- Closes the mouth of a balancer's top hook, so that the support eye cannot slip out when the unit is knocked or lifted.
- Datum: pivot axis, a 4 mm rivet through a 3 mm ear on the hook; x toward the hook's neck, z up.
- Hook's tip: the latch rests against its inner side, about 6 mm on the far side from the neck and 29 mm up.
- Hook's neck: 12 mm thick. The latch must swing 41° toward it to admit a 12 mm bar.
- A double torsion spring sits on the rivet, 13.3 mm wide over both coils and 7.7 mm across. Its legs push the latch shut from inside, at x -6.5, z 11.
- Load: about 3 N from the spring at the tip, plus the eye pushing outward. The hook carries the hanging weight.
- Opened by one finger. Indoors, with oil mist and knocks.
- 20,000 are needed a year.

The latch must block the mouth, yet fold past the neck when the eye goes in. A channel of 1 mm DC01 does both. Its web closes the mouth, and its two cheeks pass either side of the neck.

The cheeks stand 13.6 mm apart. That leaves 0.8 mm on each side of the 12 mm neck and just holds the 13.3 mm spring, which is covered from knocks. The 4 mm rivet is staked in their 4.2 mm holes and turns with them in the hook's ear.

The web is 15.6 mm wide over the cheeks and reaches 29 mm above the pivot, so it lands on the inside of the hook's tip. An eye that pushes outward presses it harder against the tip, and the spring has nothing to hold. The web's inner face is 7.5 mm from the pivot, where the spring's legs bear.

A progressive die pierces, trims and folds the latch at this volume. The inner bend radius equals the sheet thickness, which soft DC01 takes without cracking.

The part in CadQuery (millimetres):

```python
"""Latch. A channel that straddles the hook; the origin is its pivot.

Drawn with its web upright; shut on the hook, it leans 5.5 degrees toward the neck (+X).
"""

import cadquery as cq

LATCH_T, LATCH_GAP, LATCH_WEB_X, LATCH_TOP, LATCH_BEND, LATCH_HOLE = 1, 13.6, -8.5, 29, 1, 4.2


def outline(corners):
    """A face from corners (u, v), or (u, v, radius) where they are rounded."""
    points = [c[:2] for c in corners]
    sketch = cq.Sketch().polygon(points + points[:1])
    for u, v, radius in (c for c in corners if len(c) == 3):
        sketch = sketch.vertices(cq.selectors.NearestToPointSelector((u, v, 0))).fillet(radius).reset()
    return sketch


LATCH_CHEEK = [(LATCH_WEB_X, 2), (-5, 2, 0.5), (-4.5, -5, 3.5), (2.5, -5, 4), (12, 7, 8), (15.5, 22, 1.5), (3, 23, 14), (-5, LATCH_TOP, 1), (LATCH_WEB_X, LATCH_TOP)]

outer, inner, web = LATCH_GAP / 2 + LATCH_T, LATCH_GAP / 2, LATCH_WEB_X + LATCH_T
channel = outline([(20, outer), (LATCH_WEB_X, outer, LATCH_BEND + LATCH_T), (LATCH_WEB_X, -outer, LATCH_BEND + LATCH_T), (20, -outer),
                   (20, -inner), (web, -inner, LATCH_BEND), (web, inner, LATCH_BEND), (20, inner)])

cheek = cq.Workplane("XZ").placeSketch(outline(LATCH_CHEEK)).extrude(10, both=True)
pivot = cq.Workplane("XZ").circle(LATCH_HOLE / 2).extrude(10, both=True)

result = cq.Workplane("XY").placeSketch(channel).extrude(30, both=True).intersect(cheek).cut(pivot)
```
